The live pins of a home battery's stacking connector are open to touch until the units are joined. This part is the insulating tip of such a pin.

- Pin: 6 mm across, chamfered to 5.6 mm at its end, with a bore 3.2 mm wide and 6 mm deep in that end.
- Round the pin is a plastic shroud with a 13.2 mm bore, which opens to 13.8 mm at the mouth. Its mouth lies 5 mm beyond the metal's end, and the cap may not stand out of it.
- A 12 mm test finger held to the mouth must not touch metal at up to 234 V.
- In mating, the cap goes first into a 6.4 mm entry, then through contact springs that close to 5.6 mm. It must lead the pin in and not be pulled off when the units are parted.
- Flame class V0.
- Six per tower, 120,000 a year.

The cap fills the 5 mm between the metal's end and the shroud's mouth. A finger then finds a ring (13.8 - 3.5) / 2 = 5.15 mm wide at most, and the metal lies 5 mm further in. If the cap were shorter, the fingertip could sink into the 13.2 mm bore.

It is moulded in glass-filled PBT of class V0. A stem of 3.26 mm is pressed into the 3.2 mm bore and holds by its grip, without glue. It is 5 mm long in a bore of 6 mm, so the head seats on the pin before the stem meets the bottom. The stem's end is tapered to start it.

The head begins at 3.5 mm, which finds the 6.4 mm entry easily, and widens to 5.3 mm within 2 mm. At the pin it measures 5.5 mm. It thus leads the pin through the springs without spreading them; the pin's own chamfer, which begins at 5.6 mm, does that.

The pin's end is only 5.6 mm wide, so the back edge of a 5.8 mm head would stand out by (5.8 - 5.6) / 2 = 0.1 mm all round. When the units are parted, the springs would catch on this edge and pull at the cap, and a cap that comes off bares a live pin. At 5.5 mm the edge lies (5.6 - 5.5) / 2 = 0.05 mm inside the pin's, so that a few hundredths of error in moulding or pressing don't bring it out.

The model, in FreeCAD:

```python
"""Pin cap. The insulating tip of a power pin; it ends level with the shroud."""

import FreeCAD as App
import Part
from FreeCAD import Vector

SHROUD_MOUTH = -1
CONTACT_D = 6
CONTACT_PRESS = 0.06
POWER_TIP = 4
PIN_LEAD, CAP_STEM, CAP_STEM_L = 2, 3.2, 5

# The head's back edge lies 0.05 inside the pin's chamfered end, where the springs can't catch it
r, stem, end = CONTACT_D / 2 - 0.25, (CAP_STEM + CONTACT_PRESS) / 2, POWER_TIP + CAP_STEM_L
points = [(0, SHROUD_MOUTH), (r - PIN_LEAD / 2, SHROUD_MOUTH), (r - 0.1, SHROUD_MOUTH + PIN_LEAD), (r, POWER_TIP),
          (stem, POWER_TIP), (stem, end - 0.8), (stem - 0.2, end), (0, end)]
outline = Part.makePolygon([Vector(x, 0, z) for x, z in points + points[:1]])
cap = Part.Face(outline).revolve(Vector(0, 0, 0), Vector(0, 0, 1), 360)

result = cap
Part.show(result)
```
